A telescopic arm hands wafer cassettes to a process tool. Wire cords round two sheaves, one near each end of its moving beam, drive the second stage. This job is the sheave, the same at both ends.

Measure across the arm from the beam's side face:
- Axle: a stainless shoulder screw, 5 mm in diameter. Its head, 9 mm across, sits 3.9 mm out.
- Cord: 0.8 mm wire rope, centred 2 mm out. Its two runs are parallel, 22 mm between centres, and the sheave turns it through 180 degrees.
- Room: at the front end a wall stands 13 mm from the axle's centre.

The drive pushes the beam with 40 N at most, and all of it can reach one axle; the cord's set tension comes on top. The cord passes at 80 mm/s, 320 mm each way per transfer. Wafers travel close by in clean air at 18 to 26 °C, so wear must stay low without oiling. Quantity: 200 a year.

The spacing of the cord's runs fixes the main diameter. A groove floor of 21.2 mm puts the centre of a 0.8 mm cord on a 22 mm circle, so both runs stay parallel to the travel and the cord's tension doesn't change along the stroke.

Acetal runs dry on a stainless shoulder, so the sheave is its own bearing. The drive's load presses on the bore with only 40 / (5 x 3.4) = 2.4 MPa, and at 80 mm/s the bore slides at 80 x 5 / 22 = 18 mm/s. The bore is 5.1 mm, which leaves 0.1 mm to turn freely.

At 3.4 mm wide, the sheave has 0.5 mm of end play under the screw's head. The groove is 1 mm wide, and its flanges rise 0.6 mm past the cord to keep it in. Their 24 mm diameter clears the front wall by 1 mm.

It is turned from bar, with groove and bore cut in one chucking. They are then concentric, and the cord isn't pulled tight and slack at each turn.

CAD program (CadQuery, mm):

```python
"""Sheave. Its axle is z, and z = 0 is the middle of the groove, 2 mm out from the beam's side face."""

import cadquery as cq

SHEAVE_R = 11
CORD_D = 0.8

root, rim = SHEAVE_R - CORD_D / 2, SHEAVE_R + 1

# A profile of (radius, z) revolved about z.
sheave = (
    cq.Workplane("XZ")
    .polyline([
        (2.55, -1.7), (rim, -1.7), (rim, -0.5), (root, -0.5),
        (root, 0.5), (rim, 0.5), (rim, 1.7), (2.55, 1.7),
    ])
    .close()
    .revolve(360, (0, 0, 0), (0, 1, 0))
)

result = sheave
```
